A wheelchair's lift-out battery of about 6 kg needs its upper half: it closes the pack against water jets, carries lamps, charge gauge and charge socket, and is what the rider's hand lifts by. Take the middle of the lid's front edge as datum, y rearward and z up from the lid's rim: the lower case's rim lies 1.4 mm below that, is 224 mm wide in front, 218 mm behind and 190 mm long with rear corners of 84 mm radius, and bears a foam gasket, 2 mm thick before it is squeezed; its four screw wells end at x ±93, y 41 and 101, z 9.7; the front cell cradle, which must not lift, tops out at z 25.7 at x ±41.5, y 14 to 23, and the rear one is as high at y 140 to 149. A 40 × 20 mm charge gauge goes on top, two 14 mm tail lamps and an 18 mm charge socket face the rear, and the outside continues a cover that is about 65 mm high at the seam; 2,000 a year.

The lid encloses lithium cells, so I choose PC-ABS of flame class V0, injection moulded with a 2.5 mm wall.

The hand goes in from behind, into a scoop that is 88 mm wide and 17 mm high under its roof. Its roof starts at y 117 and the scoop ends at y 93, which leaves the fingers 24 mm to pull under. The scoop has its own floor and walls, so the pack stays closed behind it. A side core in the mould forms it. Under a top that slopes on, the roof over the fingers would miss the 2.5 mm wall: it would run from 7 mm at y 93 to 3 mm at its edge, and to 1 mm at the edge's corners, and so sink and hold voids. I therefore make the top above it level at z 50 over the scoop's width: it lies 4 mm deep at y 93, and stands 2 mm proud at the edge's corners, where the outside falls away. With the scoop's upper corners rounded to 6 mm there, that leaves about 3 mm, and 4 to 5 mm across those corners.

Four posts, 7.2 mm thick at their ends, come down from the roof onto the wells. Screws from below bite into them, so no screw pierces the outside. Lifting 6 kg puts about 20 N on each rear one and 10 N on each front one, as the cells' middle lies at y 81.5.

Two ribs at x ±41.5 reach down to 0.2 mm above the cradle and keep it from rising. The gauge's opening is moulded. The holes for lamps and charge socket point aslant to the mould's opening, so they are drilled.

The model, in FreeCAD:

```python
"""Battery lid. The brief's datum lies at y 621, z 296 here; the axes run the same way."""

import math
import FreeCAD as App
import Part
from FreeCAD import Vector


def sin(a):
    return math.sin(math.radians(a))


def cos(a):
    return math.cos(math.radians(a))


def tan(a):
    return math.tan(math.radians(a))


def rect(u0, u1, v0, v1, r):
    """Corners (u, v, radius) of a rectangle; r: one radius or four."""
    return [(*p, k) for p, k in zip([(u0, v0), (u1, v0), (u1, v1), (u0, v1)], r if isinstance(r, tuple) else [r] * 4)]


def both(half):
    """A symmetric outline from its half at u > 0."""
    return half + [(-c[0], *c[1:]) for c in half[::-1] if c[0]]


WALL = 2.5
DRAFT = 1.5
COVER_TOP = 275
HUMP_SEAM = 620
HUMP = [(COVER_TOP - 1, both([(146, 500, 9), (146, 822, 110)]), 0), (280, both([(116, 502, 9), (116, 818, 90)]), -16),
        (340, both([(104, 504, 9, 22), (98, 796, 75, -10)]), 34), (350, both([(40, 530, 9, 23), (36, 730, 30, -2)]), 0)]
PILOT = {4.2: 3.3}
BATTERY_RIM = 296
CELL_D = 40.5
CELL_PITCH = 41.5
CELL_FRONT = 635
CELL_Z = 227.5
CELLS = [(k * CELL_PITCH, CELL_Z + row * CELL_PITCH * sin(60)) for k, row in ((-1, 0), (0, 0), (1, 0), (1.5, 1), (1, 2), (0.5, 1), (-0.5, 1), (0, 2), (-1, 2), (-1.5, 1))]  # in series
SCOOP = rect(-45, 45, 324.5, 344, (5, 5, 7, 7))
SCOOP_Y = (714, 738)
SCOOP_TOP = 346  # the outside is level over the fingers, so that their roof has an even wall
LID_SCREWS, LID_SCREW_Z, GRIP_AT = [(k * 93, y) for k in (1, -1) for y in (662, 722)], BATTERY_RIM + 10, (0, 688)
# bores: at, along, diameter, depth of the drill's full diameter
LAMP_BORES = [(Vector(k * 80.5, 780.5, 318.5), Vector(-k * 0.58, -0.64, -0.5).normalize(), 14, 6) for k in (1, -1)]
CHARGE_BORE = (Vector(0, 806, 309), Vector(0, -cos(20), -sin(20)), 18, 8)


def shrunk(corners, d):
    """An anticlockwise convex outline moved inward by d."""
    out, n = [], len(corners)
    for i, c in enumerate(corners):
        p, q = corners[i - 1], corners[(i + 1) % n]
        a = Vector(c[0] - p[0], c[1] - p[1], 0).normalize()
        b = Vector(q[0] - c[0], q[1] - c[1], 0).normalize()
        move = (b - a) * (d / a.cross(b).z)
        out.append((c[0] + move.x, c[1] + move.y, c[2] and max(c[2] - d, min(c[2], 1)), *c[3:]))
    return out


def rounds(ring):
    """For each corner (point, radius) of a ring: where its arc starts, the corner, where it ends, and the arc's weight."""
    ways = [(ring[i - 1][0] - p, ring[(i + 1) % len(ring)][0] - p) for i, (p, _) in enumerate(ring)]
    turns = [180 - math.degrees(a.getAngle(b)) for a, b in ways]
    legs = [r * tan(t / 2) for (_, r), t in zip(ring, turns)]
    fits = [min(1, (b.Length - 0.4) / max(legs[i] + legs[(i + 1) % len(ring)], 1e-9)) for i, (_, b) in enumerate(ways)]
    legs = [leg * min(fits[i - 1], fits[i]) for i, leg in enumerate(legs)]
    return [(p + a * (leg / a.Length), p, p + b * (leg / b.Length), cos(t / 2)) for (p, _), (a, b), leg, t in zip(ring, ways, legs, turns)]


def skin(rings, blends):
    """A smooth solid through rings of rounded corners; at each ring the crease is rounded over the length in blends."""
    def curve(points):
        if len(points) == 2:
            return Part.makeLine(points[0][0], points[1][0])
        bezier = Part.BezierCurve()
        bezier.setPoles([p for p, _ in points])
        for i, (_, k) in enumerate(points):
            bezier.setWeight(i + 1, k)
        return bezier.toShape()

    def surface(grid):
        rows, columns = len(grid), len(grid[0])
        patch = Part.BSplineSurface()
        patch.buildFromPolesMultsKnots([[p for p, _ in row] for row in grid], [rows, rows], [columns, columns],
                                       [0.0, 1.0], [0.0, 1.0], False, False, rows - 1, columns - 1,
                                       [[k for _, k in row] for row in grid])
        return patch.toShape()

    def between(a, b, t):
        k, m = a[1] * (1 - t), b[1] * t
        return (a[0] * k + b[0] * m) / (k + m), k + m

    def toward(i, j):
        span = max((p[0] - q[0]).Length for p, q in zip(nets[i], nets[j]))
        return [between(a, b, blends[i] / max(span, (blends[i] + blends[j]) * 1.03)) for a, b in zip(nets[i], nets[j])]

    def raised(line):
        """The same curve with one more control point."""
        return [line[0], *(between(line[i], line[i - 1], i / len(line)) for i in range(1, len(line))), line[-1]]

    nets = [[point for a, p, b, k in rounds(ring) for point in ((a, 1), (p, k), (b, 1))] for ring in rings]
    count = len(nets[0])
    runs = []
    for j, (_, r) in enumerate(rings[0]):
        if r:
            runs.append([3 * j, 3 * j + 1, 3 * j + 2])
        runs.append([3 * j + 2, (3 * j + 3) % count])
    bands, last = [], nets[0]
    for i in range(1, len(nets)):
        before, after = (toward(i, i - 1), toward(i, i + 1)) if blends[i] else (nets[i], nets[i])
        bands.append([last, before])
        if blends[i]:
            bands.append([before, [(p, k * 0.75) for p, k in nets[i]], after])
        last = after
    faces = [Part.Face(Part.Wire([curve([net[j] for j in run]) for run in runs])) for net in (nets[0], nets[-1])]
    for band in bands:
        for run in runs:
            grid = [[net[j] for j in run] for net in band]
            points = [p for row in grid for p, _ in row]
            normal = (grid[-1][-1][0] - points[0]).cross(grid[-1][0][0] - grid[0][-1][0]).normalize()
            if max(abs((p - points[0]).dot(normal)) for p in points) < 1e-8:
                faces.append(Part.Face(Part.Wire([curve(grid[0]), curve([row[-1] for row in grid]), curve(grid[-1]), curve([row[0] for row in grid])])))
            else:
                for _ in range(2 * (len(grid) + len(run) - 4)):
                    grid = [raised(line) for line in zip(*grid)]
                faces.append(surface(grid))
    shell = Part.makeCompound(faces)
    shell.sewShape()
    return Part.makeSolid(shell.Shells[0])


def hull(levels, inset=0):
    """A body through levels (height, corners, blend) from its rim to its top; a corner's fourth number lifts it, and a negative blend is hollow.
    With an inset it is the room inside, which runs past the rim."""
    way = math.copysign(1, levels[-1][0] - levels[0][0])
    rings = [[(Vector(c[0], c[1], w + sum(c[3:]) - way * (inset if i else min(inset, 1))), c[2]) for c in shrunk(corners, inset)] for i, (w, corners, _) in enumerate(levels)]
    return skin(rings, [b and max(abs(b - inset), 1) for _, _, b in levels])


def tub(corners, rim, top, inset=0, draft=DRAFT):
    """A drafted body from its rim to its top."""
    crown = shrunk(corners, abs(top - rim) * tan(draft))
    return hull([(rim, corners, 0), (top, crown, 0)], inset)


def rod(at, d, length, draft):
    """A round upright pin that starts at a point, and narrows by its draft."""
    return Part.makeCone(d / 2, d / 2 - length * tan(draft), length, at)


def drilled(bores):
    """What the drill takes away: blind holes with the drill's point."""
    out = []
    for at, along, d, depth in bores:
        hole = Part.makeCylinder(d / 2, depth + 1, at - along, along)
        point = Part.makeCone(d / 2, 0, d / 2 * tan(31), at + along * depth, along)
        out.append(hole.fuse(point))
    return out


def hump(inset=0):
    return hull(HUMP, inset)


def lid_form(inset=0):
    return hump(inset).common(tub(rect(-200, 200, HUMP_SEAM + 1, 900, 0), BATTERY_RIM, 400, inset, draft=1))


def grip_hole(grow=0):
    box = Part.makeBox(40 + 2 * grow, 20 + 2 * grow, 30, Vector(GRIP_AT[0] - 20 - grow, GRIP_AT[1] - 10 - grow, 340))
    upright = [e for e in box.Edges if e.BoundBox.ZLength > 29]
    return box.makeFillet(5 + grow, upright)


def scoop():
    """What a side core takes out of the lid."""
    end, edge = SCOOP_Y
    mouth = [(x, z + 30 * (z > SCOOP[0][1] + 1), r) for x, z, r in shrunk(SCOOP, 0.2)]  # open above, it ends the roof at its edge
    core = tub(SCOOP, -830, -end, draft=0.6).fuse(tub(mouth, -830, -edge, draft=0.6))
    return core.rotated(Vector(0, 0, 0), Vector(1, 0, 0), 90)


def battery_lid_moulding():
    (x, low, _), top = SCOOP[1], CELLS[4][1] + CELL_D / 2 + 2.3
    piece = lid_form().cut(lid_form(WALL))
    room = hump(WALL * 0.6)
    bosses = [rod(Vector(*p, LID_SCREW_Z - 0.3), 7.2, 70, -0.5).common(room) for p in LID_SCREWS]
    piece = piece.fuse(bosses).removeSplitter()
    inside = [tub(rect(-x - 2.5, x + 2.5, SCOOP_Y[0] - 3, 840, 3), 370, low - 2, draft=0.6),
              *(tub(rect(u - 1.3, u + 1.3, HUMP_SEAM + 2.5, CELL_FRONT + 8, 0), 370, top, draft=0.6) for u in (-CELL_PITCH, CELL_PITCH))]
    piece = piece.fuse([part.common(room) for part in inside]).removeSplitter()
    # fills up the falling corners over the scoop
    piece = piece.fuse(tub(rect(1.4 - x, x - 1.4, SCOOP_Y[0] + 6, SCOOP_Y[1] + 7, 0), SCOOP_TOP - 8, SCOOP_TOP + 1)).removeSplitter()
    # levels the top there
    piece = piece.cut(tub(rect(0.4 - x, x - 0.4, SCOOP_Y[0] - 0.6, SCOOP_Y[1] + 12, (3, 3, 0, 0)), 370, SCOOP_TOP))
    room = hump(WALL * 0.8)
    pilots = [rod(Vector(*p, LID_SCREW_Z - 1), PILOT[4.2], 50, 0.5).common(room) for p in LID_SCREWS]
    return piece.cut(pilots + [grip_hole(0.05), scoop()])


result = battery_lid_moulding().cut(drilled([*LAMP_BORES, CHARGE_BORE])).removeSplitter()
Part.show(result)
```
